Three AAA cells, up to 10.5 x 44.5 mm, lie side by side across a classroom robot in this part, and children change them without tools. From the middle of its underside, with x along the cells, two supports offer 2.0 mm dowels 1.2 mm high at (21, 3.4) and (-21, -3.4), and 1.6 mm screw pilots at (13, 5.3) and (-13, -5.3). The contacts need 49.6 mm between the end walls; each is a 3.0 mm rivet on a cell's axis through 1.0 mm of plastic, with a split end up to 6.2 mm across and 0.6 mm high outside. One contact at each end has a tail 2.2 x 0.3 mm that leaves downward, at (24.65, -9.6) and (-24.65, 9.6). A 1.3 mm lead comes out from under the end at x = 26.5, at y = -4.4. Springs push each cell with 7 N and seat its plus cap 0.5 mm deep in the opposite contact. The plus contacts of the two outer cells are at the +x end, that of the middle cell at the -x end. The tyres are at x = ±34.5, and the parts on a card's back reach to 18 mm ahead; leaning adds 50 N downward, and 20,000 holders are needed a year.

ABS is tough enough for clips and moulds well. The bays are 10.6 mm apart, just over the largest cell, so the holder is 34.6 mm wide.

The end walls are 1.7 mm thick, but each rivet sits in an 8 mm recess 0.7 mm deep. That leaves the 1.0 mm grip and keeps the sharp split ends below the outer face. A slide at each end forms the recesses and holes.

Four curved tabs hold the outer cells. Beside the middle cell they leave a mouth of 9.8 mm, too narrow for a 10.5 mm cell; once the middle cell is out, the others move inward and lift free. AAA cells may be as thin as 9.5 mm, though, and below about 10.1 mm they pass the mouth, so that only the cap's seat holds them. Openings in the floor below let blades of the mould form the tabs' undersides. The middle cell has no tabs and relies on its cap's 0.5 mm seat, which makes it the easiest to lift out and the likeliest to jump out in a fall.

Between the tabs the long walls are 8.9 mm high, below the cells' tops, so a finger gets hold. The 1.4 mm floor has 2.2 mm dowel holes, two screw holes and a slot for each tail. A cell put in backwards still makes contact: the other two then charge it, and it can leak or burst. The floor of each bay therefore has a + at its plus contact's end and a − at its spring's end, 3 mm long and sunk 0.3 mm, so that the cells still lie flat and 1.1 mm of floor is left. They are centred 13 mm from the holder's middle, because the springs, 9 mm long when free, reach in to 15.5 mm and would hide a − nearer the end wall. The marks show the right way while a bay is empty, but a fitted cell covers them, and they don't stop a cell from going in the wrong way.

CAD program (build123d, mm):

```python
"""Cell holder."""

import math
from build123d import *

DRAFT = 1.0
RIB_DRAFT = 0.6
ROOT_R = 0.4
LOW = (Align.CENTER, Align.CENTER, Align.MIN)
DOWEL_AT = (21.0, 3.4)
DOWEL_HOLE = 2.2
HOLDER_SCREW_X = 13.0
LEAD_NOTCH_Y = -4.4
CELL_D = 10.3
CELL_PITCH = 10.6
HOLDER_L, HOLDER_W, HOLDER_H = 53.0, 34.6, 13.3
FLOOR_T, END_T, SIDE_T = 1.4, 1.7, 1.35
END_CORNER_R, END_EDGE_R = 3.5, 1.0
SIDE_H, TAB_X0, TAB_X1, TAB_ANGLE, TAB_LIP_ANGLE = 8.9, 10.0, 21.5, 50, 40
RECESS_D, RECESS_DEPTH, END_SLOT = 8.0, 0.7, (1.0, 4.6)
END_SLOT_Z, END_NOTCH = 5.2, (3.0, 2.2)
DIVIDER_T, DIVIDER_H, DIVIDER_L = 1.0, 1.8, 16.0
HOLDER_SCREW_HOLE = 2.4
STRIP_EYE = 7.2
TAIL_OFFSET = 1.0
TAG_SLOT = (1.1, 2.8)
RIVET_HOLE = 3.2
MARK_X, MARK_L, MARK_W, MARK_DEPTH = 13.0, 3.0, 0.8, 0.3  # in sight: the free springs reach in to x = 15.5
CELL_Z = FLOOR_T + CELL_D / 2
END_X = HOLDER_L / 2 - END_T
HOLDER_SCREWS = [(s * HOLDER_SCREW_X, s * CELL_PITCH / 2) for s in (1, -1)]


def lean(height, angle=DRAFT):
    return height * math.tan(math.radians(angle))


def row(count, pitch):
    return [(k - (count - 1) / 2) * pitch for k in range(count)]


def holder_room():
    """What lies between the holder's drafted end walls, on Plane.XZ."""
    low, high = -3 * HOLDER_H, 3 * HOLDER_H
    x = lambda z: END_X + lean(z - CELL_Z + STRIP_EYE / 2, RIB_DRAFT)
    with BuildSketch() as room:
        Polygon((-x(low), low), (x(low), low), (x(high), high), (-x(high), high), align=None)
    return room.sketch


def tab_arc(radius, share=1.0):
    """A point on a tab. Its inside ends lower than its back, which leaves a mouth of 9.8 beside the middle cell."""
    angle = math.radians((TAB_ANGLE if radius == TAB_OUTER_R else TAB_LIP_ANGLE) * share)
    return CELL_PITCH + radius * math.cos(angle), CELL_Z + radius * math.sin(angle)


TAB_OUTER_R = HOLDER_W / 2 - lean(CELL_Z, RIB_DRAFT) - CELL_PITCH
TAB_INNER_R = TAB_OUTER_R - SIDE_T + 0.05


def tab_window():
    """The room under both curved tabs of one end, down through the floor, on Plane.YZ."""
    lip, foot = tab_arc(TAB_INNER_R), CELL_PITCH + TAB_INNER_R + lean(CELL_Z, RIB_DRAFT)
    with BuildSketch() as window:
        with BuildLine():
            ThreePointArc(tab_arc(TAB_INNER_R, 0), tab_arc(TAB_INNER_R, 0.5), lip)
            Polyline(lip, (lip[0] - lean(lip[1], 3), 0), (foot, 0), tab_arc(TAB_INNER_R, 0))
        make_face()
        mirror(about=Plane.YZ)
    return window.sketch


half, end, tab_l = HOLDER_W / 2, HOLDER_L / 2, TAB_X1 - TAB_X0
bays = [(y, CELL_Z) for y in row(3, CELL_PITCH)]
with BuildPart() as holder:
    # End walls
    with BuildSketch(Plane.YZ.offset(-end)) as face:
        Rectangle(HOLDER_W, HOLDER_H, align=(Align.CENTER, Align.MIN))
        fillet(face.vertices().group_by(Axis.Y)[-1], END_CORNER_R)
    extrude(amount=HOLDER_L)
    fillet([e for side in holder.faces().filter_by(Axis.X) for e in side.edges() if e.center().Z > 0.1], END_EDGE_R)
    with BuildSketch(Plane.XZ):
        add(holder_room())
    room = extrude(amount=HOLDER_W, both=True, mode=Mode.SUBTRACT)
    # Floor and long walls, with four tabs that curve in over the outer cells
    with BuildPart():
        with BuildSketch(Plane.YZ) as trough:
            inner = half - SIDE_T - lean(SIDE_H, RIB_DRAFT)
            Polygon((0, 0), (half, 0), (half - lean(SIDE_H, RIB_DRAFT), SIDE_H), (inner + lean(SIDE_H - FLOOR_T, RIB_DRAFT), SIDE_H), (inner, FLOOR_T), (0, FLOOR_T), align=None)
            fillet(trough.vertices().group_by(Axis.Y)[1].sort_by(Axis.X)[-1], ROOT_R)
            mirror(about=Plane.YZ)
        extrude(amount=end, both=True)
        add(room, mode=Mode.INTERSECT)
    for x in (TAB_X0, -TAB_X1):
        with Locations((x, 0, CELL_Z)):
            Box(tab_l, 2 * HOLDER_W, HOLDER_H, align=(Align.MIN, Align.CENTER, Align.MIN), mode=Mode.SUBTRACT)
        with BuildSketch(Plane.YZ.offset(x)):
            with BuildLine():
                ThreePointArc(tab_arc(TAB_OUTER_R, 0), tab_arc(TAB_OUTER_R, 0.5), tab_arc(TAB_OUTER_R))
                Line(tab_arc(TAB_OUTER_R), tab_arc(TAB_INNER_R))
                ThreePointArc(tab_arc(TAB_INNER_R), tab_arc(TAB_INNER_R, 0.5), tab_arc(TAB_INNER_R, 0))
                Line(tab_arc(TAB_INNER_R, 0), tab_arc(TAB_OUTER_R, 0))
            make_face()
            mirror(about=Plane.YZ)
        extrude(amount=tab_l)
        with BuildSketch(Plane.YZ.offset(x)):
            add(tab_window())
        extrude(amount=tab_l, mode=Mode.SUBTRACT)
    with Locations(*[(0, y, FLOOR_T) for y in row(2, CELL_PITCH)]):
        Box(DIVIDER_L, DIVIDER_T, DIVIDER_H, align=LOW)
    # Rivet recesses, slots and the lead's notch in each end
    for s in (1, -1):
        outside = Plane((s * end, 0, 0), x_dir=(0, s, 0), z_dir=(s, 0, 0))
        with BuildSketch(outside):
            with Locations(*bays):
                Circle(RECESS_D / 2)
            with Locations(*[(y, END_SLOT_Z) for y in row(2, CELL_PITCH)]):
                Rectangle(*END_SLOT)
            with Locations((LEAD_NOTCH_Y, 0)):
                Rectangle(*END_NOTCH, align=(Align.CENTER, Align.MIN))
        extrude(amount=-RECESS_DEPTH, mode=Mode.SUBTRACT)
        with BuildSketch(outside):
            with Locations(*bays):
                Circle(RIVET_HOLE / 2)
        extrude(amount=-2 * END_T, mode=Mode.SUBTRACT)
        # The slot in the floor for the contact's tail
        with BuildPart(mode=Mode.SUBTRACT):
            with Locations((s * (END_X - TAG_SLOT[0] / 2), s * (TAIL_OFFSET - CELL_PITCH), 0)):
                Box(*TAG_SLOT, FLOOR_T, align=LOW)
            add(room, mode=Mode.INTERSECT)
    with Locations(*[(x, y, FLOOR_T) for x, y in HOLDER_SCREWS]):
        Hole(HOLDER_SCREW_HOLE / 2, FLOOR_T)
    # Holes for the supports' dowels
    with Locations(*[(s * DOWEL_AT[0], s * DOWEL_AT[1], FLOOR_T) for s in (1, -1)]):
        Hole(DOWEL_HOLE / 2, FLOOR_T)
    # Polarity marks sunk in the bays' floors: a bar at both ends of each, crossed at the plus contact's end
    with BuildSketch(Plane.XY.offset(FLOOR_T)):
        with GridLocations(2 * MARK_X, CELL_PITCH, 2, 3):
            Rectangle(MARK_L, MARK_W)
        with Locations((MARK_X, CELL_PITCH), (-MARK_X, 0), (MARK_X, -CELL_PITCH)):
            Rectangle(MARK_W, MARK_L)
    extrude(amount=-MARK_DEPTH, mode=Mode.SUBTRACT)

result = holder.part
```
